Front pivot for a robot's hip roll joint, two per robot and 60 a year. The rear side of the same joint is driven and locates it, so this side must float axially.

Zero is the front face of the leg yoke's arm; depths go rearward. The arm is 12 mm thick, with a 28.55 mm bore and four M3 threads, 8 mm deep, on a 58 mm circle at 45°, 135° and so on. Its front face is flat over 60 mm of its width, and rounds off at both sides with a 6 mm radius. After a 2 mm gap comes the hip housing with a ball bearing 25 × 37 × 7 at depth 14 to 21. The pivot is fitted from the front once the yoke is in place.

Radial load is about 3 kN when the leg swings at full torque; the joint turns through 60°. The front end is in plain view and should look finished, without sharp edges.

The load is short and close to the arm: 3 kN acts 5.5 mm from it, which gives a solid 28.5 mm spigot about 7 MPa. Steel would add weight for nothing, so the cap is turned from 7075-T6, drilled and anodised.

The spigot fills the arm's bore and ends in a shoulder at depth 13, halfway across the gap. From there a 24.985 mm journal runs to depth 21 and slides in the bearing so that it can float. A shoulder at depth 14 would stand right against the bearing's inner ring, and any error in length would load the bearing endways; this one leaves 1 mm free. The journal takes about 9 MPa at the shoulder, 4.5 mm from the load. Its end is chamfered to find the bearing from the front.

A disc 68 mm across and 4 mm thick covers the arm's face and holds the four M3 countersunk screws flush. Its rim has a 1 mm chamfer, since people see and touch it. A 1.5 mm chamfer would leave a ridge of only 0.14 mm beside each countersink; this one leaves 0.64 mm. The rim's rear edge stands up to 1.5 mm free where the arm's sides round off, and a finger can reach it there, so it has a 0.5 mm chamfer.

The part in build123d (millimetres):

```python
"""Hip cap. The hip's front trunnion. z = 0 is the front face of the yoke's arm; Z points forward, so depths are negative."""

import math
from build123d import *

ADD = Mode.ADD


def polar(r, angle, centre=(0, 0)):
    return centre[0] + r * math.cos(math.radians(angle)), centre[1] + r * math.sin(math.radians(angle))


def circle_of(d, count, start=0):
    return [polar(d / 2, start + 360 * k / count) for k in range(count)]


CLEAR = {2.5: 2.9, 3: 3.4, 4: 4.5, 5: 5.5, 6: 6.6, 8: 9}
BEARINGS = {"6803": (17, 19.9, 26, 5), "6805": (25, 28.8, 37, 7), "6003": (17, 22.8, 35, 10), "32004": (20, 29, 42, 15)}  # bore, inner ring, outside, width
IDLE_PLAY = 0.015  # g6: an idle pivot slides into its bearing and floats there; the driven rear side locates the joint
YOKE_GAP = 2
FLOAT_GAP = 1  # between the shoulder and the bearing's inner ring
HIP_ARM_T = 12
HIP_CAP_D = 68
HIP_CAP_SCREWS = circle_of(58, 4, 45)


def closed(bends):
    """A face from arcs (three points) and sharp corners (one point), with lines between them."""
    edges = []
    for bend, after in zip(bends, bends[1:] + bends[:1]):
        if len(bend) == 3:
            edges.append(Edge.make_three_point_arc(*bend))
        if (after[0] - bend[-1]).length > 1e-6:
            edges.append(Edge.make_line(bend[-1], after[0]))
    return Face(Wire(edges))


def outline(corners):
    """A polygon of corners (u, v) or (u, v, radius)."""
    points, bends = [Vector(c[0], c[1]) for c in corners], []
    for k, (p, corner) in enumerate(zip(points, corners)):
        r = corner[2] if len(corner) > 2 else 0
        a, b = (points[k - 1] - p).normalized(), (points[(k + 1) % len(points)] - p).normalized()
        half = math.radians(a.get_angle(b)) / 2
        bends.append([p + a * (r / math.tan(half)), p + (a + b).normalized() * (r / math.sin(half) - r), p + b * (r / math.tan(half))] if r else [p])
    return closed(bends)


def turned(profile, place=Location(), mode=ADD):
    """Revolves a profile of (radius, z) about the Z of a place."""
    return revolve(place * (Plane.XZ * outline(profile)), Axis.Z.located(place), mode=mode)


def pattern(place, points, z=0):
    return [place * Pos(u, v, z) for u, v in points]


def countersunk(places, size, grip):
    with Locations(*places):
        CounterSinkHole(CLEAR[size] / 2, 1.12 * size, grip, 90)  # ISO 10642


def idle_journal(bearing):
    bore, *_, width = BEARINGS[bearing]
    return bore - IDLE_PLAY, width


ring_face, r = -HIP_ARM_T - YOKE_GAP, HIP_CAP_D / 2
bore, width = idle_journal("6805")
shoulder, end = ring_face + FLOAT_GAP, ring_face - width
with BuildPart() as cap:
    turned([(0, 4), (r - 1, 4), (r, 3), (r, 0.5), (r - 0.5, 0), (14.25, 0), (14.25, shoulder), (bore / 2, shoulder), (bore / 2, end + 0.5), (bore / 2 - 0.5, end), (0, end)])
    countersunk(pattern(Pos(), HIP_CAP_SCREWS, 4), 3, 4)

result = cap.part
```
